This part carries a plastic cable duct across the front of a 19-inch rack and closes one rack unit against bypassing air. Positions count from the middle of its front face.

- Rack, IEC 60297, one unit: width 482.6 ± 0.4 mm, height at most 43.65 mm finished. M6 screws at 465.1 × 31.75 mm centres; the posts may stand 1.5 mm off to either side. Clear opening between posts: 450 mm.
- Duct: its flat back, 432 × 40 mm, lies centred on the front. Three 4 mm blind rivets hold it, at 0 and ±199 mm on the horizontal centre line. They are set from the front and need holes of 4.1 to 4.2 mm when finished. They clamp 5 to 6.5 mm in all, of which duct and washer take 4 mm.
- Loads: 30 N of cords, 31 mm in front; a hand pushing with 25 N at mid-span, which may bow it by 1 mm.
- Indoors, black.
- 20,000 a year.

The push at mid-span decides the shape. A flat 1.5 mm sheet held at its end screws would bow by about 20 mm under 25 N. Top and bottom edges are therefore folded back to 10 mm depth, which cuts the bow to about 0.4 mm. The flanges are 432 mm long and pass the 450 mm opening with 9 mm a side.

The material is DC01 steel, 1.5 mm, which brings the rivets' grip to 5.5 mm. At 20,000 a year a progressive die pays: it pierces, notches, folds and cuts off. Notches 1.5 mm wide and 3.5 mm deep keep the bends' ends from tearing.

Black powder adds 0.08 mm a face, so the bare height is 43.44 mm for 43.6 mm finished, and the rivet holes are 4.3 mm for about 4.14 mm. The ears' slots lie flat, 10.5 × 7 mm, and take up the posts' scatter. There are no other openings, so the unit stays closed but for the notches.

The part in FreeCAD (millimetres):

```python
"""Panel. Origin: middle of the front face."""

import FreeCAD as App
import Part
from FreeCAD import Vector

PANEL_W, COATED_H, COAT = 482.6, 43.6, 0.08
RACK_PITCH_X, RACK_PITCH_Z = 465.1, 31.75
EAR_SLOT_L, EAR_SLOT_W, EAR_R = 10.5, 7, 1.5
SHEET, BEND_R = 1.5, 1
FLANGE_D = 10  # the lower flange is like the upper
RELIEF_W, RELIEF_D = 1.5, 3.5  # notches that keep the bends' ends from tearing
DUCT_L = 432
RIVETS, RIVET_PITCH = 3, 199
RIVET_HOLE = 4.3  # 4.1 to 4.2 when coated
PANEL_H = COATED_H - 2 * COAT


def duct_block(front, height, radius):
    """Block as long as the duct, with its two long front edges rounded."""
    box = Part.makeBox(
        DUCT_L, FLANGE_D, height, Vector(-DUCT_L / 2, front, -height / 2)
    )
    edges = [
        e
        for e in box.Edges
        if e.BoundBox.XLength > DUCT_L / 2 and e.CenterOfMass.y < front + 0.01
    ]
    return box.makeFillet(radius, edges)


def plate(width):
    """Flat sheet of the panel's height, centred on the origin."""
    return Part.makeBox(width, SHEET, PANEL_H, Vector(-width / 2, 0, -PANEL_H / 2))


def slot(length, width):
    """Sheet-deep slot along X, centred on the origin."""
    r = width / 2
    h = length / 2 - r
    outline = [
        Part.LineSegment(Vector(-h, 0, r), Vector(h, 0, r)),
        Part.Arc(Vector(h, 0, r), Vector(h + r, 0, 0), Vector(h, 0, -r)),
        Part.LineSegment(Vector(h, 0, -r), Vector(-h, 0, -r)),
        Part.Arc(Vector(-h, 0, -r), Vector(-h - r, 0, 0), Vector(-h, 0, r)),
    ]
    wire = Part.Wire([g.toShape() for g in outline])
    return Part.Face(wire).extrude(Vector(0, SHEET, 0))


def at_corners(shape, pitch_x, pitch_z):
    """Four copies of the shape, on the corners of a centred rectangle."""
    return [
        shape.translated(Vector(x, 0, z))
        for x in (-pitch_x / 2, pitch_x / 2)
        for z in (-pitch_z / 2, pitch_z / 2)
    ]


inside = duct_block(SHEET, PANEL_H - 2 * SHEET, BEND_R)
channel = duct_block(0, PANEL_H, BEND_R + SHEET).cut(inside)

relief = slot(2 * RELIEF_D, RELIEF_W).rotated(Vector(0, 0, 0), Vector(0, 1, 0), 90)
reliefs = at_corners(relief, DUCT_L + RELIEF_W, PANEL_H)

ears = plate(PANEL_W)
ears = ears.makeFillet(
    EAR_R, [e for e in ears.Edges if e.BoundBox.YLength > SHEET / 2]
)
ears = ears.cut(plate(DUCT_L))
for relief in reliefs:
    ears = ears.cut(relief)

holes = at_corners(slot(EAR_SLOT_L, EAR_SLOT_W), RACK_PITCH_X, RACK_PITCH_Z)
for i in range(RIVETS):
    x = (i - (RIVETS - 1) / 2) * RIVET_PITCH
    holes.append(
        Part.makeCylinder(RIVET_HOLE / 2, SHEET, Vector(x, 0, 0), Vector(0, 1, 0))
    )

result = channel.fuse(ears).removeSplitter()
for hole in holes:
    result = result.cut(hole)
result = result.removeSplitter()
Part.show(result)
```
